A robot vacuum has two buttons on top, and this part is what the finger presses. Take the deck's top face as zero. The deck has a round-ended recess of 51.4 x 22.4 mm, 1 mm deep, and inside it a through opening of 43 x 14 mm. A glossy panel, 2.5 mm thick, lies on the deck; its opening is 45.9 x 16.9 mm at the top and narrows to 45.4 x 16.4 mm at the underside. Two push switches sit 23 mm apart along the opening and are worked at a level 10.7 mm below zero. Wet fingers and spilt water should stay out of the electronics below. Both buttons must work separately. We need 300,000 a year.

One soft piece can be both buttons and the seal, so I press it in silicone. A flange of 51 x 22 mm, 1 mm thick, lies in the deck's recess and is trapped by the panel, so it needs no fastener. It isn't squeezed there, so its tightness against spilt water has to be tested.

The raised part is 45 x 16 mm at its foot, which leaves about 0.2 mm all round in the narrow end of the panel's opening. Its top ends 0.3 mm below the panel's face, so nothing sliding over the robot presses it.

It is hollow underneath, with a skin of 1.2 mm that gives under a finger. Two stems, 4.6 mm thick at the root, hang from the skin 23 mm apart and end at the switches' level, 10.7 mm below the deck's face. A dish 0.3 mm deep over each stem shows the finger where to press. The sides lean 3 degrees and the stems 2 degrees, so the piece leaves its mould easily.

The model, in FreeCAD:

```python
"""Keypad. Heights are from the floor: the deck's top face, zero in the brief, lies at z = 75."""

import math
import FreeCAD as App
import Part
from FreeCAD import Vector

TOP = 77.5
DECK = 75
KEYPAD = (45, 16)
KEY_X = 11.5
BOARD_Z = 57.5
BOARD_T = 1.6
UP = Vector(0, 0, 1)
DOWN = Vector(0, 0, -1)


def tan(angle):
    return math.tan(math.radians(angle))


def pad(length, width, start, end, draft=0):
    """An upright oval from one height to another; with draft it narrows on the way."""
    height = end - start
    x = (length - width) / 2
    r1 = width / 2
    r2 = r1 - height * tan(draft)
    if draft:
        half = Part.makeCone(r1, r2, height, Vector(0, 0, start), UP, 180)
    else:
        half = Part.makeCylinder(r1, height, Vector(0, 0, start), UP, 180)
    right = half.rotated(Vector(0, 0, 0), UP, -90).translated(Vector(x, 0, 0))
    left = half.rotated(Vector(0, 0, 0), UP, 90).translated(Vector(-x, 0, 0))
    section = Part.makePolygon([
        Vector(-x, -r1, start),
        Vector(-x, r1, start),
        Vector(-x, r2, end),
        Vector(-x, -r2, end),
        Vector(-x, -r1, start),
    ])
    middle = Part.Face(section).extrude(Vector(2 * x, 0, 0))
    return middle.multiFuse([left, right]).removeSplitter()


def rod(x, diameter, start, end, draft):
    """A round stem that narrows downwards from start to end."""
    length = start - end
    return Part.makeCone(diameter / 2, diameter / 2 - length * tan(draft), length, Vector(x, 0, start), DOWN)


def turned(low, middle, rim, top):
    """Revolves a dish profile about the upright axis; its floor is an arc from low through middle to rim."""
    edges = [
        Part.Arc(low, middle, rim).toShape(),
        Part.makeLine(rim, top),
        Part.makeLine(top, low),
    ]
    return Part.Face(Part.Wire(edges)).revolve(Vector(0, 0, 0), UP, 360)


keys = (KEY_X, -KEY_X)

keypad = pad(KEYPAD[0] + 6, KEYPAD[1] + 6, DECK - 1, DECK)
keypad = keypad.fuse(pad(KEYPAD[0], KEYPAD[1], DECK, TOP - 0.3, 3)).removeSplitter()
keypad = keypad.cut(pad(KEYPAD[0] - 2.4, KEYPAD[1] - 2.4, DECK - 1, TOP - 1.5, 3))

# stems down to the switches
stems = [rod(x, 4.6, TOP - 1.5, BOARD_Z + BOARD_T + 5.2, 2) for x in keys]
keypad = keypad.multiFuse(stems).removeSplitter()

dish = turned(Vector(0, 0, TOP - 0.6), Vector(3, 0, TOP - 0.52), Vector(5.5, 0, TOP - 0.3), Vector(0, 0, TOP - 0.3))
for x in keys:
    keypad = keypad.cut(dish.translated(Vector(x, 0, 0)))

result = keypad
Part.show(result)
```
